We need the body of a hand needle valve that sets and shuts gas flows in a coating machine. Some of these valves carry precursor vapour. Distances are along the stem from the back of the mounting sheet, plus toward the knob.

- Sheet: 2 mm thick with a 13.5 mm hole. An M12 x 1 nut clamps the body, and a packing nut on the same thread needs it up to +17.
- Needle: stainless steel 316, M6 x 0.75 thread from -8 to +5 when shut, 3 mm lift. Its 3.5 mm shank ends in a cone that is 2.5 mm across at -24.
- Packing set: 9 mm across, starting at +8.
- Tube port: 1/4 inch compression joint, 7/16-20, on the axis with its mouth at -39.
- Side port at -19: a connector with an 8 x 2 mm spigot and 9.5 mm neck is welded on, 9.5 mm off the axis.

Gas is at up to 3 bar, or vacuum. Neighbouring valves stand 50 mm apart. Quantity: 540 a year.

Nearly every feature lies on one axis, so this is a turned part. The needle closes well only if its cone meets the seat squarely. Seat, M6 thread and packing bore are therefore cut in one chucking. The tube port follows from the other end, and the side port and spanner flats on the mill. I use 316L because a connector is welded on and precursor vapour touches the bore; its low carbon keeps the weld resistant to corrosion. But the needle is of 316 too, and two such threads gall and seize when they turn on each other dry, while grease would foul the gas. I therefore ask the needle's designer to make it of Nitronic 60, with its sizes unchanged: that steel resists galling on 316L even when dry. No valve should be built with a needle of 316.

The seat is the edge of a 2.5 mm orifice. Above it a 5.25 mm chamber leaves gas room round the 3.5 mm shank, and a 3 mm side hole enters 5 mm above the seat. The M6 thread runs from -10 to +8, so all 13 mm of the needle's thread stay engaged over the full lift.

The body is 22 mm across. A flat milled 9.5 mm from the axis is then 11.1 mm wide, enough for the connector's 9.5 mm neck and its weld.

A spanner must hold the body while the M12 nut and the tube nut are tightened, or it turns and strains the side port's weld and line. The connector's flat can't serve for that. Two more flats are therefore milled 19 mm apart, parallel to the stem and to the side port's axis, from -28 to -16. The spanner comes on from the side away from the connector. Its head reaches about 20 mm from the axis, and the next valve's body begins at 39 mm.

CAD program (FreeCAD, mm):

```python
"""Needle body."""

import FreeCAD as App
import Part
from FreeCAD import Vector

RIGHT = Vector(1, 0, 0)
PORT_THREAD = 11.11
PORT_PITCH = 1.27
PORT_DEPTH = 8
PORT_NECK = 9.5
TUBE_SOCKET = 6.4
SPIGOT_D = 8
SPIGOT_L = 2
NEEDLE_PORT, NEEDLE_SEAT, NEEDLE_SIDE, NEEDLE_FLAT, NEEDLE_NECK = -39, -24, -19, 9.5, 17
NEEDLE_PITCH = 0.75
PACKING_D, PACKING_Z = 9, (8, 9, 14, 19.5)  # washer, packing, gland, gland nut's lip
NEEDLE_BODY_D, NEEDLE_BODY_L, NEEDLE_THREAD, NEEDLE_THREAD_Z, PANEL_THREAD = 22, 28, 6, -10, 12
ORIFICE_D, SIDE_HOLE, SIDE_FLAT_L = 2.5, 3, 20
SPANNER_FLATS, SPANNER_TOP = 19, -16  # across the flats, and where they end toward the sheet


def boss(d, z0, z1):
    return Part.makeCylinder(d / 2, z1 - z0, Vector(0, 0, z0))


def taper(d0, d1, z0, z1):
    return Part.makeCone(d0 / 2, d1 / 2, z1 - z0, Vector(0, 0, z0))


def thread(d, pitch, z0, z1, relief=0):
    """An outside thread, with its lead chamfer at z1 and, against a shoulder at z0, a relief groove."""
    lead = round(0.65 * pitch, 1)
    solid = boss(d, z0 + relief, z1 - lead).fuse(taper(d, d - 2 * lead, z1 - lead, z1))
    if relief:
        solid = solid.fuse(boss(d - 2 * lead - 0.1, z0, z0 + relief))
    return solid


def compression_end(length):
    """Male end of a 1/4 inch compression joint, 7/16-20, its mouth at z = 0."""
    return thread(PORT_THREAD, PORT_PITCH, -PORT_DEPTH, 0).fuse(boss(PORT_NECK, -length, -PORT_DEPTH))


def compression_socket():
    """Ferrule cone and tube socket of that end."""
    return taper(6.8, 8.6, -2.5, 0).fuse(boss(TUBE_SOCKET, -PORT_DEPTH, 0))


body = boss(NEEDLE_BODY_D, -NEEDLE_BODY_L, 0)
body = body.makeChamfer(0.5, [e for e in body.Edges if isinstance(e.Curve, Part.Circle)])
body = body.fuse(thread(PANEL_THREAD, 1, 0, NEEDLE_NECK, relief=2))

port = App.Placement(Vector(0, 0, NEEDLE_PORT), App.Rotation(Vector(1, 0, 0), 180)).toMatrix()
body = body.fuse(compression_end(-NEEDLE_PORT - NEEDLE_BODY_L).transformed(port)).removeSplitter()
body = body.cut(compression_socket().transformed(port))

body = body.cut(boss(PACKING_D, PACKING_Z[0], NEEDLE_NECK))
body = body.cut(boss(NEEDLE_THREAD, NEEDLE_THREAD_Z, PACKING_Z[0]))  # M6 x 0.75, for a needle of Nitronic 60: one of 316 would gall
body = body.cut(boss(NEEDLE_THREAD - NEEDLE_PITCH, NEEDLE_SEAT, NEEDLE_THREAD_Z))
body = body.cut(boss(ORIFICE_D, NEEDLE_PORT, NEEDLE_SEAT))

body = body.cut(Part.makeBox(5, NEEDLE_BODY_D, SIDE_FLAT_L,
                             Vector(NEEDLE_FLAT, -NEEDLE_BODY_D / 2, NEEDLE_SIDE - SIDE_FLAT_L / 2)))
body = body.cut(Part.makeCylinder(SPIGOT_D / 2, SPIGOT_L, Vector(NEEDLE_FLAT - SPIGOT_L, 0, NEEDLE_SIDE), RIGHT))
body = body.cut(Part.makeCylinder(SIDE_HOLE / 2, NEEDLE_FLAT, Vector(0, 0, NEEDLE_SIDE), RIGHT))

for y in (SPANNER_FLATS / 2, -SPANNER_FLATS / 2 - 5):  # flats that hold the body while its nuts are tightened
    body = body.cut(Part.makeBox(NEEDLE_BODY_D, 5, SPANNER_TOP - NEEDLE_PORT,
                                 Vector(-NEEDLE_BODY_D / 2, y, NEEDLE_PORT)))

result = body.removeSplitter()
Part.show(result)
```
